We need the top of an outrunner motor's rotor. It joins shaft, magnet ring and propeller hub, and it should move cooling air. Heights are from the arm's axis, on the shaft's axis.

The 8 mm shaft is pressed in from above; its 12 mm head rests on your top face at 43. The bearing's inner ring, 11.5 mm outside, ends at 34 and must touch you. Windings reach up to 35.3. The steel ring is 71 mm outside and 68 mm inside, ends at 38 and gets bonded on. The hub sits on the face at 43, with four M3 screws at (±6.5, ±14.5) that reach 5 mm in.

Peak torque is 3 N m, thrust 111 N upward, speed 6,500 rpm. Spray falls on it from above while it runs. 3,600 a year.

Shaft, magnet ring and propeller must run true to each other at 6,500 rpm. So the cap is turned from 6061-T6 bar, with the shaft's seat and the ring's spigot cut in one chucking. The spigot is 67.96 mm for the 68 mm ring and 2 mm high.

The underside lies at 36, which clears the windings by 0.7 mm. A centre boss of 11 mm reaches down to 34 and touches only the bearing's inner ring.

The top is closed against spray. Twelve radial ways, 8 mm wide, are milled under it from 36 to 41. They open above the steel ring and throw air outward, which draws fresh air up through the windings. They begin at radius 20, outside the hub's screws.

The plate between 36 and 43 gives those screws more than their 5 mm of thread. They sit 15.9 mm from the axis, so 3 N m is 47 N on each. Thrust goes to the shaft's head, not to the press fit.

The part in build123d (millimetres):

```python
"""Bell cap. Air enters under the steel ring's lower edge, rises through the windings, and is thrown out by the ways under the top."""

from build123d import *

BEARING_BORE = 8
BEARING_W = 6
BEARING_ZS = (12, 28)
BELL_D, RING_BORE, RING_Z, RING_H = 71, 68, 16.5, 21.5
CAP_Z, CAP_RIM_Z, CAP_TOP = 36, RING_Z + RING_H, 43
FAN_WAYS, FAN_W, FAN_R, FAN_TOP = 12, 8, 24, 41  # a radial fan under the closed top: about 1.5 L/s through the windings in hover
HUB_SCREWS = [(x, y) for x in (-6.5, 6.5) for y in (-14.5, 14.5)]
UP = (0, 0, 1)
BASE = (Align.CENTER, Align.CENTER, Align.MIN)


def outline(points, plane=Plane.XY, radius=0, inset=0):
    """A sketch through points; a third number rounds that corner."""
    with BuildSketch(plane) as sketch:
        add(Face(Wire.make_polygon([(p[0], p[1], 0) for p in points])))
        if inset:
            offset(amount=-inset, kind=Kind.INTERSECTION)
        if radius:
            fillet(sketch.vertices(), radius)
        for x, y, r in (p for p in points if len(p) == 3):
            fillet(sketch.vertices().sort_by_distance((x, y, 0))[0], r)
    return sketch.sketch


def turned(profile, mode=Mode.ADD, at=(0, 0, 0), along=UP):
    """Revolves (radius, height) points about an axis."""
    side = Plane(at, z_dir=along).x_dir
    revolve(outline(profile, Plane(at, x_dir=side, z_dir=side.cross(Vector(along)))), Axis(at, along), mode=mode)


def rod(at, along, d, length, mode=Mode.ADD):
    with Locations(Plane(at, z_dir=along)):
        Cylinder(d / 2, length, align=BASE, mode=mode)


def hole(at, along, d, depth):
    rod(at, along, d, depth, Mode.SUBTRACT)


CARRIER_TOP = BEARING_ZS[1] + BEARING_W
SHAFT_SEAT, SPIGOT_R = BEARING_BORE - 0.025, RING_BORE / 2 - 0.02
BELL_UNDER = [(5.5, CARRIER_TOP), (5.5, CAP_Z), (SPIGOT_R - 0.3, CAP_Z), (SPIGOT_R, CAP_Z + 0.3), (SPIGOT_R, CAP_RIM_Z), (BELL_D / 2, CAP_RIM_Z), (BELL_D / 2, FAN_TOP + 1)]
BELL_TOP = [(24, CAP_TOP), (BELL_D / 2 - 0.4, FAN_TOP + 1.4), BELL_UNDER[-1]]

with BuildPart() as cap:
    turned([(SHAFT_SEAT / 2, CARRIER_TOP), *BELL_UNDER[:-1], *reversed(BELL_TOP), (SHAFT_SEAT / 2, CAP_TOP)])
    with BuildSketch(Plane.XY.offset(CAP_Z)):
        with PolarLocations(BELL_D / 2, FAN_WAYS):
            SlotCenterToCenter(BELL_D - 2 * FAN_R, FAN_W)
    extrude(amount=FAN_TOP - CAP_Z, mode=Mode.SUBTRACT)
    for x, y in HUB_SCREWS:
        hole((x, y, CAP_Z), UP, 3, CAP_TOP - CAP_Z)

result = cap.part
```
